A 5.5 kg rover drives into walls at 0.9 m/s, and this bar across its end meets them first.

- It spans two flat arms whose inner faces are 184 mm apart.
- At each end a 10 mm knurled aluminium pin, on the bar's axis, comes through the arm and reaches 30 mm into the bar. The pins must hold without screws.
- Rated knock: 500 N at mid-span, toward the frame. The bar should take up the energy of the impact, about 2.2 J, so that the frame does not have to.
- There is 30 mm free behind the pins' axis.
- It works outdoors, among stones and damp.
- Quantity: 40 a year.

Energy decides the material. A 15 mm acetal rod on a 184 mm span bends about 9 mm under 500 N and takes 0.5 x 500 x 0.009 = 2.3 J. Its back then reaches 17 mm behind the pins' axis, inside the 30 mm allowed. An aluminium rod of that size would hardly bend and would pass on a far higher force.

The price is stress: 500 x 184 / 4 / 331 = 69 MPa, about acetal's yield. A full knock may leave a slight set, which a test must show.

The bar is turned from rod, 184 mm long to fill the space between the arms. Each end has a socket 9.9 mm in diameter and 30 mm deep, 0.1 mm under the pin, so the pin presses in and grips. The wall around it is 2.5 mm. A countersink to 10.8 mm leads the pin in.

The part in FreeCAD (millimetres):

```python
"""Bumper bar."""

import FreeCAD as App
import Part
from FreeCAD import Vector

PLATE_T = 2
BEAM_L = 180
INNER_Y = BEAM_L / 2
OUTER_Y = INNER_Y + PLATE_T
BAR_D = 15
BAR_EDGE = 0.8
BAR_SOCKET = 30
PIN_D = 10
PIN_GRIP = 0.1

bar = Part.makeCylinder(BAR_D / 2, 2 * OUTER_Y, Vector(0, 0, -OUTER_Y))
bar = bar.makeChamfer(BAR_EDGE / 2, [e for e in bar.Edges if isinstance(e.Curve, Part.Circle)])

sink_r = PIN_D / 2 + BAR_EDGE / 2
for side in (1, -1):
    end = Vector(0, 0, side * OUTER_Y)
    inward = Vector(0, 0, -side)
    bar = bar.cut(Part.makeCylinder((PIN_D - PIN_GRIP) / 2, BAR_SOCKET, end, inward))
    # 90 degree countersink: as deep as its radius
    bar = bar.cut(Part.makeCone(sink_r, 0, sink_r, end, inward))

result = bar
Part.show(result)
```
